Two casters, one at each end of an indoor robot, sit on sprung arms that must rise together over a dip but not one against the other. This part joins the arms and is their common pivot. Measured along its axis from the middle, each arm lies flat against its underside with M4 threads at 130 and 150 mm on both sides. Bushes with a 6 mm bore, 4 mm long, carry its ends; their flanges face each other 168.5 mm from the middle. On the way it passes 21 mm square openings. It turns by less than 3° one way and 5° the other. In the worst case one caster carries all 50 N, 68 mm from the axis, and half of that torque crosses to the other arm. The caster should then give less than 1 mm. Yearly need: 1,000.

Twist decides the section. Half of 50 N × 68 mm is 1.7 N m, carried over 280 mm between the arms. An 11.1 mm square bar in 6061 twists 0.5°, or 0.6 mm at the caster; an 8 mm bar would give more than 2 mm. Shear from this torque is only about 6 MPa in the full section.

Square stock also gives the arms a flat to seat on, so the bar is just sawn to 336 mm and drilled. Four 4.5 mm holes take the arms' screws from above. Its corners turn freely in the 21 mm openings.

The journals are separate. A 6 mm steel pin is pressed 10 mm deep into a reamed seat in each end, which saves turning a long square bar. Each seat has a lead-in chamfer and stops short of the nearest screw hole. The length leaves 0.5 mm of end play at each bush.

The part in CadQuery (millimetres):

```python
"""Torsion bar. It lies along y, and turns on a pin in each end."""

import cadquery as cq

M4_HOLE = 4.5
CHAMFER = 0.5
CASTER_Y = 160
SWING_SCREW_YS = (-30, -10)
TORSION_SIDE = 11.112
TORSION_L = 336
PIVOT_D = 6
PIVOT_DEPTH = 10
PIVOT_SEAT_D = PIVOT_D - 0.03

SWING_SCREWS = [(0, s * (CASTER_Y + y)) for s in (-1, 1) for y in SWING_SCREW_YS]


def blind_hole(d, depth, drill, drilled):
    """The room of a tapped or reamed hole, down from z = 0, with its drill's point."""
    return (
        cq.Workplane("XZ")
        .polyline([(0, 0), (d / 2, 0), (d / 2, -depth), (drill / 2, -depth), (drill / 2, -drilled), (0, -drilled - 0.3 * drill)])
        .close()
        .revolve(360, (0, 0, 0), (0, 1, 0))
    )


pivot_hole = blind_hole(PIVOT_SEAT_D, PIVOT_DEPTH, PIVOT_D - 0.2, PIVOT_DEPTH + 0.5).translate((0, 0, TORSION_L / 2))

result = (
    cq.Workplane("XY")
    .box(TORSION_SIDE, TORSION_L, TORSION_SIDE)
    .faces(">Z")
    .workplane(origin=(0, 0, 0))
    .pushPoints(SWING_SCREWS)
    .hole(M4_HOLE)
    .cut(pivot_hole.rotate((0, 0, 0), (1, 0, 0), -90))
    .cut(pivot_hole.rotate((0, 0, 0), (1, 0, 0), 90))
    .faces("<Y or >Y")
    .edges("%CIRCLE")
    .chamfer(CHAMFER)
)
```
